- Gripping face of a prosthetic index fingertip. It also covers the loop of the finger's cord and must come out when that is replaced.
- Datum: near end of the recess's floor, x toward the fingertip.
- Recess: 28 mm long and 11.4 mm wide at the floor, with rounded corners and walls that lean outward by 10°. It opens in the finger's curved skin.
- In its floor is a dovetail groove from x = 8 to 26: 4 mm wide at the neck, 6.4 mm at its widest, 2.5 mm deep.
- Load: presses on objects with about 3 N. Together with the other digits it holds 0.5 kg by friction.
- Wet hands, food, 0 to 40 °C.
- 12 a year, without steel tools.

Grip depends on friction, so the pad is silicone, for which I count on 0.8 against common objects. It is pressed by hand in a small printed mould.

The face follows the fingertip's skin and stands 0.7 mm proud of it. Objects then touch silicone before they touch the hard rim. The sides lean outward with the recess, which keeps the recess's hard rim blunt; a feathered rim would chip. The lean makes the pad's own edge 10° sharper, but the skin falls away toward it, and it stays at about 90° or more. There is 0.1 mm of play a side, so that it drops in without wrinkling.

A keel 18 mm long fills the dovetail groove. Its foot is 2.4 mm wider than the neck and soft enough to be pushed through. It holds the pad without glue, and the pad can be peeled out to reach the cord. The keel only keeps the pad down; the recess's walls take the shear.

CAD program (CadQuery, mm):

```python
"""Index pad."""

import math
import cadquery as cq

WIDTH, BACK, FRONT, TIP = 19, 10, 13, 45
DIGIT_FULLNESS = 2.6
TIP_ROWS = [(0, 0.97, 0.88, 0.82), (0.25, 0.96, 0.72, 0.85), (0.5, 0.96, 0.56, 0.88), (0.75, 0.94, 0.55, 0.78), (1, 0.86, 0.56, 0.52)]
TIP_DOME = 0.5  # its length, as a share of the width
PAD_FROM, PAD_END, PAD_WIDTH, PAD_PROUD = 12, 5, 0.6, 0.7
PAD_DRAFT = 10  # the walls of a pad's recess lean outward, which leaves its rim blunt
PAD_FLOOR, PAD_SLOPE, PAD_PLAY = 0.52, 7, 0.1  # floor of the recess, as a share of the front; play a side
KEEL_FROM, KEEL_END, KEEL_NECK, KEEL_FOOT, KEEL_DEPTH = 8, 2, 4, 6.4, 2.5  # a dovetail under each pad, which ends 2 short of the recess's front end


def sin(degrees):
    return math.sin(math.radians(degrees))


def cos(degrees):
    return math.cos(math.radians(degrees))


def steps(start, end, count):
    return [start + (end - start) * k / count for k in range(count + 1)]


def row_at(rows, x):
    """The sizes at x, on curves that pass through the rows and never overshoot them."""
    x = min(max(x, rows[0][0]), rows[-1][0])
    k = min(sum(row[0] <= x for row in rows), len(rows) - 1) - 1
    span = rows[k + 1][0] - rows[k][0]
    t, sizes = (x - rows[k][0]) / span, []
    for column in range(1, len(rows[0])):
        near = [min(max(i, 0), len(rows) - 2) for i in (k - 1, k, k + 1)]
        rates = [(rows[i + 1][column] - rows[i][column]) / (rows[i + 1][0] - rows[i][0]) for i in near]
        p, q = (2 * a * b / (a + b) * span if a * b > 0 else 0 for a, b in zip(rates, rates[1:]))
        sizes.append((1 - t) ** 2 * ((1 + 2 * t) * rows[k][column] + t * p) + t * t * ((3 - 2 * t) * rows[k + 1][column] + (t - 1) * q))
    return sizes


def oval_point(angle, half, under, over, fullness):
    """(y, z) on an oval: fullness 2 is an ellipse, more is squarer."""
    c, s = cos(angle), sin(angle)
    r = (abs(c) ** fullness + abs(s) ** fullness) ** (-1 / fullness)
    return half * r * c, (over if s > 0 else under) * r * s


def oval(x, half, under, over, fullness, count=24):
    points = [cq.Vector(x, *oval_point(a, half, under, over, fullness)) for a in steps(-90, 270, count)[:-1]]
    return cq.Wire.assembleEdges([cq.Edge.makeSpline(points, periodic=True, parameters=list(range(count + 1)))])


def tip_skin():
    dome = TIP_DOME * WIDTH
    stations = [(x, 1) for x in steps(0, TIP - dome, 10)] + [(TIP - dome * (1 - sin(a)), cos(a)) for a in (18, 36, 52, 66, 77, 85)]
    ovals = []
    for x, f in stations:
        share = x / TIP
        sizes = [size * factor * f for size, factor in zip((WIDTH / 2, BACK, FRONT), row_at(TIP_ROWS, share))]
        ovals.append(oval(x, *sizes, DIGIT_FULLNESS - 0.6 * share))
    return cq.Workplane(obj=cq.Solid.makeLoft(ovals))


def pad_block(play=0):
    """The room of a tip's pad, from its floor to well outside the tip."""
    length, width = TIP - PAD_FROM - PAD_END - 2 * play, PAD_WIDTH * WIDTH - 2 * play
    floor = (
        cq.Sketch()
        .push([(play + length / 2, 0)])
        .rect(length, width)
        .reset()
        .vertices(">X")
        .fillet(0.48 * width)
        .reset()
        .vertices("<X")
        .fillet(0.25 * width)
        .reset()
    )
    return cq.Workplane("XY").placeSketch(floor).extrude(FRONT, taper=-PAD_DRAFT)


def pad_keel():
    """The dovetail under a pad. It snaps into the solid middle of the tip, and the recess's walls take the shear"""
    flank = [(KEEL_NECK / 2, 0), (KEEL_NECK / 2, -0.6), (KEEL_FOOT / 2, 0.8 - KEEL_DEPTH), (KEEL_FOOT / 2 - 0.8, -KEEL_DEPTH)]
    return (
        cq.Workplane("YZ", origin=(KEEL_FROM, 0, 0))
        .polyline(flank[::-1] + [(-y, z) for y, z in flank])
        .close()
        .extrude(TIP - PAD_FROM - PAD_END - KEEL_FROM - KEEL_END)
    )


# The tip's skin, seen from the floor of its recess, with the origin at the recess's near end
skin = (
    tip_skin()
    .translate((-PAD_FROM, 0, -PAD_FLOOR * FRONT))
    .rotate((0, 0, 0), (0, 1, 0), -PAD_SLOPE)
    .translate((0, 0, PAD_PROUD))
)

result = pad_block(PAD_PLAY).intersect(skin).union(pad_keel())
```
